- Holds the two bearings of a wafer grinder's chuck spindle (300 rpm) and lets the spindle be tilted.
- Datum: chuck axis and saddle top, z up, y to the rear.
- Bearings 70 × 110 × 20 mm, at z 39 to 59 and −61 to −41.
- It rests at z 19 on three points of a 230 mm circle: a post at −90°, jacks at 30° and 150°. M10 bolts pull it down at −90°, 15° and 165°, the last two through springs of about 2 kN (estimate).
- A bearing cover goes on top and a motor plate below, each on six M5 screws on a 126 mm circle.
- Room: a 150 mm wide slot through the saddle; above it, 158 mm to each side and 135 mm to the front. The motor begins at y 100 and reaches z 39.
- Load: 300 N downward, up to 100 mm off the axis.
- Under covers, out of the spray. 50 a year.

The bearings must stay in line, because an error there shows in the wafer's thickness. Both seats are therefore ground in one holding, to 109.99 mm for a light press fit. Their middles lie 100 mm apart, so the grinding moment of 300 N × 0.1 m loads each bearing with only 300 N sideways.

I turn the housing from hollow C45 bar. At 50 a year that saves a pattern, and steel expands with the bearings.

- **Bore:** 100 mm between the seats leaves a 5 mm shoulder for each outer ring.
- **Barrel:** 140 mm outside clears the slot by 5 mm a side. Its 15 mm wall takes the M5 threads, with 5.5 mm of steel left to the seat.
- **Flange:** 266 mm across and 20 mm thick, so it reaches 18 mm past the support circle. Its rear is milled flat 80 mm from the axis, 20 mm clear of the motor.

The finish is blackening, since no spray gets here.

The part in CadQuery (millimetres):

```python
"""Work housing. Origin on the chuck axis, 135 mm above the saddle top; z up, y to the rear."""

import math
import cadquery as cq


def polar(r, angle):
    return r * math.cos(math.radians(angle)), r * math.sin(math.radians(angle))


PITCH = {3: 0.5, 4: 0.7, 5: 0.8, 6: 1, 8: 1.25, 10: 1.5, 12: 1.75, 16: 2, 20: 2.5}
CLEARANCE = {3: 3.4, 4: 4.5, 5: 5.5, 6: 6.6, 8: 9, 10: 11, 16: 17.5}
BEARING_FIT = 0.01
WORK_BEARING = (70, 110, 20)
WORK_Z = (-196, -76)
WORK_D = 140
WORK_BORE = 100
WORK_FLANGE_Z = (-116, -96)
TILT_CIRCLE = 230
TILT_BOSS = (36, 54)
FLANGE_FLAT_Y = 80
TILT_SCREW_D = 10
TILT_SCREWS_AT = [polar(TILT_CIRCLE / 2, angle) for angle in (-90, 15, 165)]
COVER_SCREW_D, COVER_SCREW_LENGTH, COVER_SCREW_GRIP = 5, 16, 8
COVER_SCREW_CIRCLE = 126

(_, seat, wide), (low, top) = WORK_BEARING, WORK_Z
flange_low, flange_top = WORK_FLANGE_Z
flange_t = flange_top - flange_low
body_r = WORK_D / 2
flange_r = (TILT_CIRCLE + TILT_BOSS[0]) / 2
seat_r = (seat - BEARING_FIT) / 2
bore_r = WORK_BORE / 2

# The turned body, with a bearing seat at each end
housing = (
    cq.Workplane("XZ")
    .polyline([
        (body_r, low), (body_r, flange_low), (flange_r, flange_low),
        (flange_r, flange_top), (body_r, flange_top), (body_r, top),
        (seat_r, top), (seat_r, top - wide), (bore_r, top - wide),
        (bore_r, low + wide), (seat_r, low + wide), (seat_r, low),
    ])
    .close()
    .revolve(360, (0, 0, 0), (0, 1, 0))
    .faces("<Z or >Z").edges().chamfer(1)
    .edges(cq.selectors.RadiusNthSelector(-1)).chamfer(1)  # flange rim
    .edges(cq.selectors.RadiusNthSelector(0)).chamfer(0.5)  # bore
)

# room for the motor
housing = housing.cut(
    cq.Workplane("XY", origin=(0, FLANGE_FLAT_Y, flange_low))
    .box(2 * WORK_D, WORK_D - FLANGE_FLAT_Y, flange_t, centered=(True, False, False))
)

# Clearance holes for the tilt screws
housing = housing.cut(
    cq.Workplane("XY", origin=(0, 0, flange_low))
    .pushPoints(TILT_SCREWS_AT)
    .circle(CLEARANCE[TILT_SCREW_D] / 2)
    .extrude(flange_t)
)

# Blind threads for the cover and the motor plate
# The core hole goes two pitches deeper than the tap.
pitch = PITCH[COVER_SCREW_D]
tap_depth = math.ceil(COVER_SCREW_LENGTH - COVER_SCREW_GRIP + 1.5 * pitch)
core_d = round(COVER_SCREW_D - pitch, 1)
core_depth = tap_depth + math.ceil(2 * pitch)
for z, way in ((top, -1), (low, 1)):
    for d, depth in ((COVER_SCREW_D, tap_depth), (core_d, core_depth)):
        housing = housing.cut(
            cq.Workplane("XY", origin=(0, 0, z))
            .polarArray(COVER_SCREW_CIRCLE / 2, 0, 360, 6)
            .circle(d / 2)
            .extrude(way * depth)
        )

result = housing
```
